Two lid switches hang in an open box in a gel tank's rim. This part holds them and closes the box. Datum: x from the box's middle, y back from its front edge, depth below the rim; mm.

- Opening: x ±21.4 to y 6.5, then ±22 to y 25.5. Seats 1.5 deep: a front ledge, and side ribs at y 18.6.
- A 2.5 mm screw rises at x 0, y 13 from a post 9 deep, and ends 3 deep.
- Lid arms descend at x ±12 to ±21.6, y 22.9 to 25.1, to 11 deep, joined by a web 4 deep. Beyond x ±20.4 they reach forward to y 21.7.
- Switches: 6.4 thick, two holes 9.5 apart for M2 screws. Lever pivot 7.5 ahead of and 8.8 above their middle; lever 21 long and 0.3 thick, level at trip. Trip height needs ±0.8 of setting.
- Solder pins at x ±8, 15 deep, y 21.7 to 25.5, need shelter from drips.
- A label, 47.5 x 11 x 0.125, lies flush across box and rim at y 13.
- 170 V peak; flammability V-0. Lever force 0.12 N.
- 2,000 yearly.

The loads are tiny, so position and insulation decide the shape. I mould it in V-0 polycarbonate, with a 1.5 mm top plate that lies flush with the rim and is recessed 0.125 mm for the label. Its rear corners step back to x ±19.5 and y 21, which clears the forward ribs of the lid arms.

Two brackets, 1.5 mm thick at the foot and 15 mm wide, hang to 23 mm deep. Their outer faces stand at x ±10.8, so each 6.4 mm switch is centred at x ±14, under its arm. Upright slots 19.3 mm deep give ±1 mm of setting. In the middle position the arm presses the lever about 0.7 mm past trip.

A boss between the brackets meets the post and takes 6 mm of screw thread. Behind it, a small wall and hood cover the solder pins from above. The mould needs two slides for the brackets' flat seats and slots.

CAD program (CadQuery, mm):

```python
"""Switch carrier, drawn with the box's middle at x = 0, its front edge at y = -59.5 and the rim at z = 52."""

import cadquery as cq

DRAFT, RIB_DRAFT = 1, 0.6
RIM_Z = 52
CHAMBER_Y = 59.5
BAY_W = 44
BOX_REAR = -34
BOX_STEP = -53
BOX_NOTCH = 0.6  # the opening is this much narrower on each side ahead of BOX_STEP
TOWER_Y = -46.5
TOWER_Z = 43
LABEL_L, LABEL_W, LABEL_Y, FILM_T = 47.5, 11, -46.5, 0.125
CARRIER_T, CARRIER_REAR, HOOD_X, HOOD_Z = 1.5, -37, 10.5, 42
ARM_X = 14
SWITCH_T = 6.4
SWITCH_HOLES = 9.5
SWITCH_Y, SWITCH_Z = -48.2, 32.7
BRACKET_T, BRACKET_W, BRACKET_Z, BRACKET_HOLE, SETTING = 1.5, 15, 29, 2.2, 1
BRACKET_X = ARM_X - SWITCH_T / 2
PILLAR_D = 5.6
SCREW_PILOT = 2.1


def block(x0, x1, y0, y1, z0, z1, angle=DRAFT):
    """A drafted block, its plan given at z0."""
    return (
        cq.Workplane("XY", origin=((x0 + x1) / 2, (y0 + y1) / 2, z0))
        .rect(abs(x1 - x0), abs(y1 - y0))
        .extrude(z1 - z0, taper=angle)
    )


def bracket_slots():
    """Each switch is slid along these until it trips at its depth under the carrier's top, then clamped."""
    return (
        cq.Workplane("YZ", origin=(0, SWITCH_Y, SWITCH_Z))
        .rarray(SWITCH_HOLES, 1, 2, 1)
        .slot2D(2 * SETTING + BRACKET_HOLE, BRACKET_HOLE, 90)
        .extrude(ARM_X, both=True)
    )


x, under = BAY_W / 2 - 0.1, RIM_Z - CARRIER_T
label_seat = cq.Workplane("XY", origin=(0, LABEL_Y, RIM_Z)).rect(LABEL_L + 0.4, LABEL_W + 0.4).extrude(-FILM_T)
carrier = (
    block(-x, x, BOX_STEP + 0.1, CARRIER_REAR - 1.5, RIM_Z, under, 0)
    .union(block(2.4 - x, x - 2.4, BOX_STEP, CARRIER_REAR, RIM_Z, under, 0))
    .union(block(BOX_NOTCH - x, x - BOX_NOTCH, 0.1 - CHAMBER_Y, SWITCH_Y, RIM_Z, under, 0))
    .cut(label_seat)
)

# switch brackets and screw boss
front, rear, wall, inner = SWITCH_Y - BRACKET_W / 2, SWITCH_Y + BRACKET_W / 2, CARRIER_REAR - 1, BRACKET_X - BRACKET_T
brackets = (
    cq.Workplane("YZ")
    .polyline([
        (front - 0.25, under),
        (front, BRACKET_Z),
        (rear, BRACKET_Z),
        (rear + 0.15, HOOD_Z),
        (wall, HOOD_Z),
        (wall + 0.1, under),
    ])
    .close()
    .extrude(BRACKET_X, both=True)
)
pillar = cq.Workplane("XY", origin=(0, TOWER_Y, under)).circle(PILLAR_D / 2).extrude(TOWER_Z - under, taper=DRAFT)
pilot = cq.Workplane("XY", origin=(0, TOWER_Y, TOWER_Z)).circle(SCREW_PILOT / 2).extrude(under - TOWER_Z, taper=RIB_DRAFT)
carrier = (
    carrier.union(brackets)
    .cut(block(-inner, inner, front - 1, CARRIER_REAR, BRACKET_Z, under, RIB_DRAFT))
    .cut(bracket_slots())
    .union(pillar)
    .cut(pilot)
)

# upright wall and hood over the pins' spills
carrier = (
    carrier.union(block(-HOOD_X, HOOD_X, CARRIER_REAR - CARRIER_T, BOX_REAR - 0.4, under, HOOD_Z, RIB_DRAFT))
    .cut(block(-x, x, CARRIER_REAR, BOX_REAR, under, HOOD_Z + CARRIER_T, RIB_DRAFT))
)

result = carrier
```
